A rocking catch holds the handle of a drive tray shut, until a finger presses a button.

All positions are from the rocking axis, in plan (left, forward), with the handle shut:
- The axis lies in two plastic pockets, 3.2 mm wide, that start 5.6 mm above and below mid-height and end at 11.2 mm. A steel wall 1.6 mm behind the axis closes them.
- Button: pushes straight back at 16.8 mm left, 9.6 mm forward, through 2.2 mm. It is hollow, and touches the catch only from 4 to 5.4 mm above and below mid-height.
- Return spring: 4 mm outside, 3.2 mm inside, 8 mm long when fitted, between the steel wall and the catch, in line with the button. Inside it a peg, 1.8 mm across, stands 0.45 mm out of the wall; the catch meets it at the end of the button's stroke.
- Handle's hook: painted zinc, 6 mm high. Its holding face is 17.5 mm forward and reaches from 1.8 to 3.7 mm left. It arrives from the front and must push the catch aside by itself.
- The hook pulls forward with 58 N, and must not slip off.
- Room: 11.2 mm high between the pockets. It reaches 22.6 mm left up to 10.8 mm forward; from there to 20.7 mm forward, a wall beside the button leaves 9.6 mm left.

Quantity: 200,000 a year, no grease.

Sliding on painted zinc without grease suggests acetal, and a nearly flat profile suits a simple two-plate mould, parted at half height.

The shape is an L on two 3 mm trunnions. A stem reaches forward to a nose that laps the hook by 1.5 mm. Its front corner is a 45° ramp, so the arriving hook pushes it aside. An arm reaches left to the button, with a round bump in front and a 2.8 mm post behind that centres the spring. Button and spring act in one line, so the arm is not twisted.

Pressing 2.2 mm at 16.8 mm turns the catch by 0.13 rad. The nose, 18 mm from the axis, moves 2.4 mm and clears the lap. The hook pulls left of the axis, which turns the nose further in, so a hard pull cannot free it.

The stem is 2 mm thick and 10.8 mm high. With 58 N at the nose's tip, 3 mm from its middle, it sees about 27 MPa.

The model, in CadQuery:

```python
"""Catch. A rocker: a ramped nose on a stem, and an arm with a bump for the button in front and the spring's post behind.

x runs right, y back and z up. The origin is the tray's: the rocking axis stands at ROCK, and mid-height is z = MID.
"""

import cadquery as cq

DRIVE_BASE = 1.7
HEIGHT = DRIVE_BASE + 26.1  # the tray's height, set by the tallest drive
MID = HEIGHT / 2
DRAFT = 0.5
LATCH_Y = -11.1
LATCH_HALF = 5.6
BUTTON_X = -40.4
BUTTON_END = 0
PLAY = 0.2
CATCH_TIP, CATCH_FACE, CATCH_STEM, CATCH_WALL = -25.8, -8.4, -29.8, 2
ROCK, TRUNNION_D, TRUNNION_HALF = (-23.6, 9.6), 3, 8  # its trunnions lie in the plastic pockets, which the steel wall shuts
ARM_Y, BUMP_R, POST_D, POST_END = 3.2, 1.5, 2.8, 8.5  # the spring's post meets the steel wall's peg at the end of the stroke
COIL_D = 4


def outline(*points):
    """A polygon sketch; a third number rounds that corner."""
    shape = cq.Sketch().polygon([p[:2] for p in points + points[:1]])
    for u, v, radius in (p for p in points if len(p) == 3):
        shape = shape.reset().vertices(cq.selectors.NearestToPointSelector((u, v, 0))).fillet(radius)
    return shape.reset()


(x, y), stem, w, front, end = ROCK, CATCH_STEM, CATCH_WALL, LATCH_Y + PLAY, BUTTON_X - COIL_D / 2 - 0.7
profile = outline((stem, front), (CATCH_TIP - 2.2, front), (CATCH_TIP, front + 2.2), (CATCH_TIP, CATCH_FACE), (stem + w, CATCH_FACE, 0.4), (stem + w, 0.5, 4),
                  (x + w / 2, y - 0.5), (x - w / 2, y + 0.5), (stem + 1.2, ARM_Y, 1), (end, ARM_Y, 0.5), (end, ARM_Y - w, 0.5), (stem, ARM_Y - w, 1))
mid_plane = cq.Workplane("XY", origin=(0, 0, MID))

body = mid_plane.placeSketch(profile).extrude(LATCH_HALF - PLAY, both=True, taper=DRAFT)
bump = mid_plane.moveTo(BUTTON_X, BUTTON_END + BUMP_R).circle(BUMP_R).extrude(LATCH_HALF - PLAY, both=True)
trunnions = mid_plane.moveTo(*ROCK).circle(TRUNNION_D / 2).extrude(TRUNNION_HALF, both=True)
post = (
    cq.Workplane("XZ", origin=(BUTTON_X, POST_END, MID))
    .circle(POST_D / 2)
    .extrude(POST_END - ARM_Y + PLAY)
)

result = body.union(bump).union(trunnions).union(post)
```
